Inside a tilting induction pot, a carrier must join both trunnions and hold the coil. Taking the tilt axis at the pot's middle as datum, the round shell has an inside radius of 228.5 mm, and the pot's floor lies at -238.5 mm with a flat radius of about 130 mm. The coil's back is a sphere of 238 mm radius centred 35 mm above the axis. Its four M6 feet stand at 85 mm along the axis and 20 mm across. Each trunnion has a 26 mm spigot and six M6 screws on a 38 mm circle. Between it and the carrier comes a 55 mm boss, welded on through the shell, with its outer face 236 mm from the middle; the spigot enters this boss by 3 mm. A temperature probe screws in at the middle with M6, and an earth lead needs M4 near the left trunnion. The drive can put in 200 N m, and 300 carriers are built a year.

The carrier has to go round the coil and still stand on the pot's floor. A single strap does both: 6 mm stainless 304, laser-cut 70 mm wide and folded four times into a U with sloping lower legs.

Its upright ends stand 225.8 mm from the middle. At that place the corners of a 70 mm strap just touch the 228.5 mm shell, ready for welding. The slopes pass the coil's back by 15 mm.

At 200 N m each trunnion screw carries 200 / (6 x 0.019) = 1.75 kN, at most 49 MPa on the edge of a 6 mm hole wall. The probe and earth threads are tapped straight into the plate. The bosses are faced and bored in line after the pot is welded, so that both trunnions line up.

The model, in OpenSCAD:

```openscad
// Cradle.

$fn = 96;

SKIN = 1.5;
CHEEK = 6;
FOLD = 9;  // inside radius of the strap's folds
CLEAR_6 = 6.6;
CONE_LOW = -240;
CRADLE_W = 70;
CRADLE_X = 225.8;
CRADLE_TOP = 40;
CRADLE_KNEE = -95;
CRADLE_FOOT = 122;
COIL_FEET = [for (x = [-85, 85], y = [-20, 20]) [x, y]];
POT_EARTH = [22, -75];
HUB_PCD = 38;
SPIGOT = 26;
eps = 0.1;

function polar(radius, angle) = [radius * cos(angle), radius * sin(angle)];

function circle_of(diameter, count, first = 0) =
    [for (k = [0 : count - 1]) polar(diameter / 2, first + 360 * k / count)];

HUB_SCREWS = circle_of(HUB_PCD, 6);

low = CONE_LOW + SKIN;
rim = CRADLE_TOP + 2 * (FOLD + CHEEK);  // the section is drawn past the top, then cut level
half = [[CRADLE_FOOT, low], [CRADLE_X, CRADLE_KNEE], [CRADLE_X, rim]];

// Outline through the centres of the folds.
module core() {
    offset(delta = -(FOLD + CHEEK))
        polygon([
            [-half[2][0], half[2][1]],
            [-half[1][0], half[1][1]],
            [-half[0][0], half[0][1]],
            half[0], half[1], half[2]
        ]);
}

module section() {
    difference() {
        offset(r = FOLD + CHEEK) core();
        offset(r = FOLD) core();
        translate([-CRADLE_X - 1, CRADLE_TOP])
            square([2 * CRADLE_X + 2, rim - CRADLE_TOP + 1]);
    }
}

// Holes along x, at spots (y, z), between two levels.
module holes_x(levels, spots, diameter) {
    for (p = spots)
        translate([levels[0] - eps, p[0], p[1]])
            rotate([0, 90, 0])
                cylinder(d = diameter, h = levels[1] - levels[0] + 2 * eps);
}

// Holes through the floor, at spots (x, y).
module holes_floor(spots, diameter) {
    for (p = spots)
        translate([p[0], p[1], low - eps])
            cylinder(d = diameter, h = CHEEK + 2 * eps);
}

difference() {
    rotate([90, 0, 0])
        linear_extrude(height = CRADLE_W, center = true)
            section();
    holes_x([-CRADLE_X, CRADLE_X], [[0, 0]], SPIGOT);
    holes_x([-CRADLE_X, CRADLE_X], HUB_SCREWS, CLEAR_6);
    holes_x([-CRADLE_X, CHEEK - CRADLE_X], [POT_EARTH], 4);
    holes_floor(COIL_FEET, CLEAR_6);
    holes_floor([[0, 0]], 6);
}
```
